- Two identical arms carry a mower's cutting head on its pivots. Each joins a pivot boss to the head's crossbeam.
- Datum: the pivot axis, head level.
- Boss: a steel tube, 102 mm outside, on the datum. It is welded in.
- Crossbeam: box section, 60 mm deep and 80 mm high. Its front face is 224.5 mm ahead of the datum; it spans from 18 mm below to 62 mm above. It runs through both arms.
- The head's sheet back lies in the plane of the beam's front face and is welded to the arm too.
- A running track comes within 130 mm of the pivot axis, behind and below it.
- Loads per arm: 6.4 kN pull when the machine hits a wall, and 680 N sideways when it works across a steep bank.
- Outdoors, with constant vibration. 400 a year.

A flat plate does the job, laser-cut from S355 with the boss hole and beam notch in the same cut, so the arm locates both parts for welding.

The sideways load sets the thickness. At the beam's rear face, 164.5 mm from the pivot, the arm is about 128 mm high. At 10 mm thick, 680 N gives 52 MPa there; at 5 mm it would be over 200 MPa, in a welded joint that vibrates.

Round the boss I use a 95 mm radius. That leaves a 44 mm ring of plate and keeps 35 mm from the track.

The notch is open toward the shell, so the arm slides on from behind and can be welded on three sides of the beam. It has 0.6 mm of play in height. Above and below it the plate keeps at least 11.7 mm. Even if those two strips took the whole pull, 6,400 / 234 mm² is 27 MPa.

The part in OpenSCAD (millimetres):

```openscad
// Head arm.

$fn = 360;

SHELL = [[-494, 284], [-448, 284], [-226, 85], [-226, -35], [-255, -150], [-210, -160]];
SHELL_T = 3;
SHELL_BACK = SHELL[2][0] + SHELL_T / 2;
HEAD_TUBE_W = 60;
HEAD_TUBE_H = 80;
HEAD_TUBE_WALL = 4;
HEAD_TUBE_Z = 22;
HEAD_TUBE_PLAY = 0.6;
HEAD_TUBE_LAND = 12;
HEAD_TUBE_LOW = HEAD_TUBE_Z - HEAD_TUBE_H / 2;
HEAD_TUBE_TOP = HEAD_TUBE_Z + HEAD_TUBE_H / 2;
ARM_T = 10;
ARM_R = 95;
ARM_ROOT = [HEAD_TUBE_LOW - HEAD_TUBE_LAND, HEAD_TUBE_TOP + HEAD_TUBE_LAND];
BOSS_D = 102;

function polar(radius, angle, centre = [0, 0]) =
    centre + radius * [cos(angle), sin(angle)];

module rounded_rectangle(width, height, radius) {
    offset(r = radius)
        square([width - 2 * radius, height - 2 * radius], center = true);
}

module head_tube_notch() {
    translate([SHELL_BACK, HEAD_TUBE_Z])
        rounded_rectangle(2 * HEAD_TUBE_W, HEAD_TUBE_H + HEAD_TUBE_PLAY, 2 * HEAD_TUBE_WALL - 1);  // open toward the shell
}

module arm() {
    linear_extrude(height = ARM_T)
        difference() {
            union() {
                circle(r = ARM_R);
                polygon([
                    [SHELL_BACK, ARM_ROOT[0]],
                    polar(ARM_R, 252),
                    polar(ARM_R, 100),
                    [SHELL_BACK, ARM_ROOT[1]]
                ]);
            }
            circle(r = BOSS_D / 2 + 0.2);
            head_tube_notch();
        }
}

arm();
```
